- Lower flange of a small welded steel bracket at the rear of a tow tractor. The bracket holds a lifting eye.
- Datum: the middle of the bracket's mounting face, at its lower edge; distances run to the rear and upward.
- Back plate: 86 wide, 8 thick, with its lower edge at 0.
- Upright rib: 8 thick, on the centre line, from 8 to 36 behind the face. It stands on this part, 8 up.
- M10 screws hold the back at 25 each side of the centre, 30 up; their heads are 16 across.
- With 2,850 N on the eye, the lower screws together pull with about 1.7 kN, and the back must not bow between them.
- People walk and work beside it, outdoors.
- 80 a year.

Between its screws the back plate is only 8 mm thick and would bend about its thin side. A flat plate welded across its lower edge works on edge there, which is far stiffer.

The plate is 82 mm wide, 2 mm less than the back on each side, which leaves a ledge for the weld. It reaches 54 mm to the rear of the back plate. Half of the 1.7 kN at a lever of 25 mm is 21 N m, and a section of 8 x 54 mm takes it with under 6 MPa.

The thickness is 8 mm, because the rib starts 8 mm up. That also leaves 14 mm under the screw heads.

S235 is laser-cut. The two rear corners are rounded by 12 mm and the edges tumbled, since legs and hands pass here. Welding and powder coating follow.

The part in build123d (millimetres):

```python
"""Bracket foot."""

from functools import cache
from build123d import *

def mirrored(*half):
    """A symmetric outline from its right half."""
    return [*half, *[(-u, *rest) for u, *rest in reversed(half) if u]]


BRACKET_T = 8


def outline(*points):
    """A sketch through (u, v) corners; a third number rounds that corner."""
    if sum(p[0] * q[1] - q[0] * p[1] for p, q in zip(points, points[1:] + points[:1])) < 0:
        points = points[::-1]
    with BuildSketch() as sketch:
        Polygon(*[p[:2] for p in points], align=None)
        for radius in {p[2] for p in points if len(p) > 2}:
            near = [Vector(*p[:2]) for p in points if p[2:] == (radius,)]
            fillet([v for v in sketch.vertices() if any((Vector(v) - p).length < 1e-4 for p in near)], radius)
    return sketch.sketch


def pad(sketch, z0, z1, on=Plane.XY, mode=Mode.ADD):
    """Extrudes a sketch from z0 to z1 above a plane."""
    extrude(on.offset(z0) * sketch, z1 - z0, dir=on.z_dir, mode=mode)


@cache
def make_bracket_foot():
    with BuildPart() as foot:
        pad(outline(*mirrored((41, -62, 12), (41, -BRACKET_T))), 0, BRACKET_T)
    return foot.part


result = make_bracket_foot()
```
